We need the face of the control area on a floating pool robot. It lies in a bed in the deck that is 319.6 long, 30.8 wide and 1 mm deep, with round ends. The bed slopes 18° toward the stern.

Measure from the bed's centre, u to port and v aft, in mm. Three things come up through the strip:

- a light lens with round ends, 130 x 7, at the centre;
- a push button at u 92;
- a charging-port cover at u -102, which is pulled off by hand.

Button and cover are cylinders 17.4 across. They stand upright, not square to the slope, and must not rub. The cover has a tab on its aft side, 4.5 wide, that reaches 2.5 beyond its edge. Sun, splash and wet fingers; 50,000 a year.

A flat face with plain holes needs no mould. I cut it from 1 mm polycarbonate sheet on a steel-rule die, and 1 mm brings it flush with the deck.

At 319 x 30 it drops into its bed with 0.3 mm at each end and 0.4 at each side. The lens gets a slot of 130.4 x 7.4.

The two round holes need more thought. An upright 17.4 mm cylinder cuts the sloping sheet in an ellipse 17.4 / cos 18° = 18.3 long, and over 1 mm of thickness that ellipse shifts by 0.3. The holes are centred on the upper face, so the aft side of the lower face is the tightest place. Holes of 19 mm would leave only 9.5 - 9.15 - 0.32 = 0.03 there. The strip can shift further than that in its bed, and then button and cover rub. So both holes are 20.4, which leaves 10.2 - 9.15 - 0.32 = 0.73, more than the 0.4 that the strip can shift.

The port cover's tab gets a notch 6.1 wide on the aft side. The upright tab reaches 11.2 / cos 18° + 0.3 = 12.1 at the lower face. A notch that ended 12.5 from the centre line would leave it 0.4, no more than the strip's gap in its bed. So the notch ends at 13, which leaves 0.9; 2 mm of sheet remain to the edge, and the outline stays whole.

CAD program (CadQuery, mm):

```python
"""Control strip."""

import cadquery as cq

STRIP_SIZE, STRIP_T = (319, 30), 1
LENS_SIZE = (130, 7)
BUTTON_Y, PORT_Y, BUTTON_D = 92, -102, 17.4  # the power button stands nearer the middle than the charging port
CAPS_Y = (BUTTON_Y, PORT_Y)
TETHER_TAB = (4.5, 2.5)

# Button and cover stand upright in the sloping strip, so holes and notch give them more room than the strip can shift
STRIP_HOLE_D, STRIP_SLOT = BUTTON_D + 3, (LENS_SIZE[0] + 0.4, LENS_SIZE[1] + 0.4)
STRIP_NOTCH = (TETHER_TAB[0] + 2 * 0.8, BUTTON_D / 2 + TETHER_TAB[1] + 1.8)

notch = (
    cq.Workplane("XY", origin=(PORT_Y, 0, 0))
    .box(*STRIP_NOTCH, STRIP_T, centered=(True, False, False))
    .edges("|Z")
    .fillet(1.5)
)

strip = (
    cq.Workplane("XY")
    .slot2D(*STRIP_SIZE)
    .slot2D(*STRIP_SLOT)
    .pushPoints([(y, 0) for y in CAPS_Y])
    .circle(STRIP_HOLE_D / 2)
    .extrude(STRIP_T)
    .cut(notch)
)

result = strip
```
